- Covers and diffuses the lamp under a light-show drone, so that it is seen from below and from all sides.
- Datum: lamp axis, ground at z = 0.
- Above: a metal cup, 38.2 mm across at its mouth at z = 35.5 and 37.9 mm at z = 38.5. Fin ends lie round it at z = 35.5.
- Inside: screw heads come down to z = 39, within 16 mm of the axis. A radio whip hangs to z = 10.6, 4.3 mm off the axis.
- Outside: a frame with a clear opening 60.6 mm across must pass over it from below.
- The drone lands on hard ground; keep at least 5 mm clear.
- Rain, -20 to 55 °C. The lamp board must stay replaceable.
- 10,000 a year.

To throw light sideways as well as down, the dome should be wide below its mounting. It swells to 59.3 mm near z = 16, just inside the frame's opening, while its neck is only 37.2 mm outside. A solid core couldn't leave through that neck, so I blow it from a polycarbonate tube in two mould halves and trim the neck.

That leaves the frame 1.3 mm of play on the diameter. A dome 1 mm wider would leave only 0.3 mm, and a blown part of this size can vary by more, so some domes would jam in it.

The wall is nominally 1 mm. The neck ends at z = 38.5, half a millimetre below the screw heads, and leaves 0.3 to 0.5 mm in the cup for a bead of silicone. That bead seals the joint. A flat shoulder at z = 35.5 sets the height against the fins; it also closes the cup's mouth, so no blade reaches the bead. Changing the lamp board therefore costs a dome: cut through the wall just below the shoulder, snip the ring that is left, peel it off the silicone and bond in a new dome.

The underside is at z = 7.3: clear of the ground, and 2.3 mm below the whip on the inside. Its lower edge is well rounded, which helps the wall stretch evenly.

The part in build123d (millimetres):

```python
"""Dome."""

import functools
from build123d import *

SINK_LOW = 35.5
DOME_WALL, DOME_NECK_R, DOME_NECK_TOP, DOME_SHOULDER_R, DOME_R, DOME_WAIST_Z, DOME_LOW = 1.0, 18.6, 38.5, 25.5, 29.6, 16, 7.3


@functools.cache
def dome_body(inset=0.0, neck_top=DOME_NECK_TOP):
    """The skin of the dome, or with an inset the room inside it."""
    neck, shoulder, low = DOME_NECK_R - inset, SINK_LOW - inset, DOME_LOW + inset
    with BuildPart() as body:
        with BuildSketch(Plane.XZ) as half:
            with BuildLine():
                Polyline((0, low), (20 - inset / 5, low), (DOME_R - 2 - 0.7 * inset, low + 3.4 - 0.3 * inset), (DOME_R - inset + 0.3, DOME_WAIST_Z), (DOME_SHOULDER_R - 0.7 * inset, shoulder),
                         (neck, shoulder), (neck, neck_top), (0, neck_top), close=True)
            make_face()
            corners = half.vertices().filter_by(lambda v: v.X > DOME_NECK_R + 0.1).sort_by(Axis.Y)
            for corner, r in zip(corners, (16, 5, 5, 4)):
                fillet(half.vertices().sort_by_distance(corner)[0], r - inset)
            fillet(half.vertices().sort_by_distance((neck, shoulder))[0], 0.3 + inset)
        revolve(axis=Axis.Z)
    return body.part


with BuildPart() as dome:
    add(dome_body())
    add(dome_body(DOME_WALL), mode=Mode.SUBTRACT)

result = dome.part
```
